A therapist walks behind a patient in a walking exoskeleton and steadies both by a handle at the top of its back plate. Design that handle; 60 are needed a year.

Datum: the plate's front face, x from its middle, y above the hip axis.
- The plate is 3 mm thick and its top edge is at y = 542. It has 4.5 mm holes at (±22, 535), (±20, 523) and (±24, 504).
- A battery door fills the space below y = 496.
- A 3 mm bracket for the shoulder straps lies on the handle's front. It shares the upper four holes, and needs M3 threads at (±46, 535) and (±46, 518). Webbing 2 mm thick must pass behind it, so it stands at least 5 mm off the plate.
- Pull: 600 N upward on the grip.
- Gloved fingers must get in, and nothing may cut them.

The grip has to be strong in a thin space, and the bracket needs a flat seat. One piece of 10 mm aluminium plate gives both, milled in two set-ups. Its thickness also holds the bracket far enough off the plate for the webbing.

The foot is 106 mm wide, so it reaches past the bracket's M3 screws. Their threads are blind, 6 mm deep. Above the plate the handle narrows to a neck, then opens round a hand hole 82 mm wide at its widest and about 45 mm high.

The grip bar is 11.7 mm high in the middle. Taken as a simple beam over 80 mm, 600 N gives 12 N m, and with its chamfers the section has about 206 mm³: 58 MPa, far below the alloy's yield. A 1.5 mm chamfer runs round every outline on both faces, for the hand. The part is tumbled and anodised.

CAD program (FreeCAD, mm):

```python
"""Top handle."""

import math
import FreeCAD as App
import Part
from FreeCAD import Vector

PITCH = {3: 0.5, 4: 0.7, 5: 0.8, 6: 1, 8: 1.25, 10: 1.5}
TAP_DRILL = {3: 2.5, 4: 3.3, 5: 4.2, 6: 5, 8: 6.8, 10: 8.5}
CLEAR = {3: 3.4, 4: 4.5, 5: 5.5, 6: 6.6, 8: 9, 10: 11}
CHIP_ROOM = 3


def about_y(half):
    return [*half, *((-x, y, *rest) for x, y, *rest in reversed(half) if x)]


TOP_SCREWS, FOOT_SCREWS, ANCHOR_SCREWS = about_y([(22, 535), (20, 523)]), about_y([(24, 504)]), about_y([(46, 535), (46, 518)])
TOP_HANDLE_T = 10
HANDLE_CHAMFER = 1.5


def outline(corners):
    """The face of a polygon with rounded corners (x, y, radius)."""
    points = [Vector(x, y, 0) for x, y, r in corners]
    arcs = []
    for k, point in enumerate(points):
        r = corners[k][2]
        before = (points[k - 1] - point).normalize()
        after = (points[(k + 1) % len(points)] - point).normalize()
        half = before.getAngle(after) / 2
        middle = (before + after).normalize()
        reach = r / math.tan(half)
        arcs.append((point + before * reach, point + middle * (r / math.sin(half) - r), point + after * reach))
    edges = []
    for k, (start, middle, end) in enumerate(arcs):
        edges.append(Part.Arc(start, middle, end).toShape())
        edges.append(Part.LineSegment(end, arcs[(k + 1) % len(arcs)][0]).toShape())
    return Part.Face(Part.Wire(edges))


def pad(face, start, end):
    return face.translated(Vector(0, 0, start)).extrude(Vector(0, 0, end - start))


def discs(points, d, start, end):
    return [Part.makeCylinder(d / 2, abs(end - start), Vector(x, y, min(start, end))) for x, y in points]


def tapped(points, size, face, depth):
    """Blind threads, with the tap drill's room below them; depth has the sign of their direction."""
    return (discs(points, size, face, face + depth)
            + discs(points, TAP_DRILL[size], face, face + depth + math.copysign(CHIP_ROOM * PITCH[size], depth)))


handle = pad(outline(about_y([(53, 497, 3), (53, 543, 3), (33, 543, 4.5), (53, 584, 10), (43, 604, 10), (0, 612, 120)])), 0, TOP_HANDLE_T)
handle = handle.cut(pad(outline(about_y([(26, 553, 10), (42, 583, 8), (36, 595, 7), (0, 599, 120)])), 0, TOP_HANDLE_T))
handle = handle.makeChamfer(HANDLE_CHAMFER, [e for e in handle.Edges if e.BoundBox.ZLength < 1e-3])
handle = handle.cut(discs(TOP_SCREWS + FOOT_SCREWS, CLEAR[4], 0, TOP_HANDLE_T))
handle = handle.cut(tapped(ANCHOR_SCREWS, 3, TOP_HANDLE_T, -6))

result = handle
Part.show(result)
```
